- One of two rails that steer a plastic tote, 300 wide and 580 long, as it slides along a tray at up to 0.8 m/s.
- Datum: the tray's centre line and top surface.
- The tray is flat over a length of 720. M5 fixing points lie 6 in from each end of that length, 172 from the centre line.
- Pulling arms run along both sides. Their inner faces are 164.5 from the centre line, from 35 above the tray. A tote can arrive anywhere between them, at the front end.
- The tote weighs up to 50 kg and rests on the tray, not on the guide.
- Dry hall with cardboard dust, no lubrication.
- 300 a year.

A tote rubs along this rail at each pick with no grease, so it is acetal, routed from 15 mm plate. That height leaves 20 below the arms. It is not laser-cut, because hot acetal burns easily and gives off formaldehyde, and so thick an edge would come out tapered.

The inner face lies 154 from the centre line, which gives a 300 wide tote 4 on each side. Over the last 60 at each end it flares out by 11, to 165. That is just outside the arms' 164.5, so any tote that fits between the arms meets the slope, not the end face. The slope is about 10 degrees. Both ends are alike, so the same piece turned round serves the other side.

The rail is 24 wide and held only by its two end screws. That is a trade-off: 100 N against the middle would bow it by about 15. It corrects a light skew, and the arms limit anything worse.

The model, in build123d:

```python
"""Tote guide. Its ends flare wider than the arms, so that they lead in any tote that the arms hold.

x = 0 is the middle of its length, and z = 0 the tray's top surface. y = 0 lies 166 from the tray's centre line, which is toward -y.
"""

import itertools
import math
from build123d import *

UP = (0, 0, 1)
CLEAR = {3: 3.4, 4: 4.5, 5: 5.5, 6: 6.6, 8: 9, 10: 11}  # ISO 273 clearance holes
FORK_BACK = -347
FORK_FRONT = 373
FORK_WALL = 12
TOTE_GUIDE_Y, TOTE_GUIDE_SCREW_Y, TOTE_GUIDE_WIDE, TOTE_GUIDE_HIGH, TOTE_GUIDE_FLARE = 166, 172, 24, 15, (11, 60)


def grid(xs, ys, zs):
    """Every point with one of these coordinates; a single number stands for itself."""
    return list(itertools.product(*(v if isinstance(v, (list, tuple)) else [v] for v in (xs, ys, zs))))


def about(centre, half):
    return (centre - half, centre + half)


def seat(at, out, x=None):
    """A place at a point, with its z along out."""
    return Plane(origin=at, x_dir=x, z_dir=out).location


def seats(points, out, frame=Location(), x=None):
    return [frame * seat(p, out, x) for p in points]


def outline(points, plane=Plane.XY):
    """A face through corners (u, v) or (u, v, radius)."""
    corners, edges = [], []
    for k, p in enumerate(points):
        here, radius = Vector(*p[:2]), p[2] if len(p) > 2 else 0
        a, b = ((Vector(*points[i % len(points)][:2]) - here).normalized() for i in (k - 1, k + 1))
        half = math.radians(a.get_angle(b)) / 2
        corners.append((here + a * (radius / math.tan(half)), here + (a + b).normalized() * (radius / math.sin(half) - radius), here + b * (radius / math.tan(half))) if radius else (here,))
    for corner, following in zip(corners, corners[1:] + corners[:1]):
        if len(corner) == 3:
            edges.append(Edge.make_three_point_arc(*corner))
        if (following[0] - corner[-1]).length > 1e-6:
            edges.append(Edge.make_line(corner[-1], following[0]))
    face = Face(Wire(edges))
    return plane * (face if face.normal_at().Z > 0 else -face)


def drill(points, out, d, deep):
    """Holes into the face that looks along out."""
    with Locations(*seats(points, out)):
        Cylinder(d / 2, deep, align=(Align.CENTER, Align.CENTER, Align.MAX), mode=Mode.SUBTRACT)


half, reach = TOTE_GUIDE_WIDE / 2, (FORK_FRONT - FORK_BACK) / 2
with BuildPart() as part:
    end = [(reach - TOTE_GUIDE_FLARE[1], -half), (reach, TOTE_GUIDE_FLARE[0] - half), (reach, half)]
    extrude(outline(end + [(-x, y) for x, y in end[::-1]]), TOTE_GUIDE_HIGH)
    drill(grid(about(0, reach - FORK_WALL / 2), TOTE_GUIDE_SCREW_Y - TOTE_GUIDE_Y, TOTE_GUIDE_HIGH), UP, CLEAR[5], TOTE_GUIDE_HIGH)

result = part.part
```
